One side of a robot's control cabinet opens through this door's skin. Its opening is 556 mm wide and 963 mm high with 7.5 mm corner radii, and the upper corner away from the hinges is cut at 45°, 233 mm each way. All positions run from the lower corner at the hinge side. Two hinges take M5 screws 18.5 mm in, at heights of 181.5, 211.5, 751.5 and 781.5 mm. Two locks with 22 mm bodies sit 505.5 mm in, at 91.5 and 556.5 mm. A rebate behind the opening's edge takes a foam seal, which pushes back with 30 N per metre. A separate frame of 20 mm square tubes will stiffen the skin from behind. The cabinet holds 220 V equipment, so an M5 stud for an earth strap is welded to the skin's inside, 89.5 mm in and 461.5 mm up. The cabinet is IP54 and gets wiped down. Build 300 a year.

The tube frame behind does the stiffening, so the skin needs no folded edges. It can be one flat blank of 2 mm DC01, laser cut with all its holes and powder coated after the frame and the earth stud are welded on. The stud is masked for coating, so that the strap's terminal meets bare metal.

The blank is 550 × 957 mm. That leaves a 3 mm gap all round, also along the slanted edge, where the cut is 231 mm each way. The corner radius is 4.5 mm, which keeps the gap even round the corners.

The seal runs for about 2.8 m, so it pushes with some 85 N in all. Two locks and two hinges share that, and the tubes keep the sheet from bowing between them. The hinge holes are 5.5 mm for M5, which allows a little adjustment when the door is hung. The lock holes are 22.5 mm.

The part in CadQuery (millimetres):

```python
"""Door skin, drawn flat in the cabinet's coordinates: y is the height above the floor, and the hinges are at the +x side.
The opening's lower corner at the hinge side, from which the brief measures, is at x = -210.5, y = 238.5; "in" from there is toward -x."""

import math
import cadquery as cq

CLEARANCE = {3: 3.4, 4: 4.5, 5: 5.5, 6: 6.6, 8: 9, 10: 11, 12: 13.5}
SHEET = 2
DOOR_REAR, DOOR_HINGE, DOOR_BOTTOM, DOOR_TOP, DOOR_SLOPE = -765, -212, 240, 1200, 232
DOOR_GAP = 3
HINGES = (435, 1005)
HINGE_SCREWS = [(17, z) for z in (-15, 15)]
LOCK_AT, LOCKS = -716, (330, 795)
PANEL_HOLE = 22.5

grow = -DOOR_GAP / 2
rear, hinge, bottom, top = DOOR_REAR - grow, DOOR_HINGE + grow, DOOR_BOTTOM - grow, DOOR_TOP + grow
slope, radius = DOOR_SLOPE + grow * (2 - math.sqrt(2)), max(6 + grow, 4)
door_corners = [(rear, bottom), (hinge, bottom), (hinge, top), (rear + slope, top), (rear, top - slope)]
hinge_holes = [(DOOR_HINGE - x, height + z) for height in HINGES for x, z in HINGE_SCREWS]

result = (
    cq.Workplane("XY")
    .polyline(door_corners)
    .close()
    .extrude(SHEET)
    .edges("|Z")
    .fillet(radius)
    .pushPoints(hinge_holes)
    .circle(CLEARANCE[5] / 2)
    .cutThruAll()
    .pushPoints([(LOCK_AT, z) for z in LOCKS])
    .circle(PANEL_HOLE / 2)
    .cutThruAll()
)
```
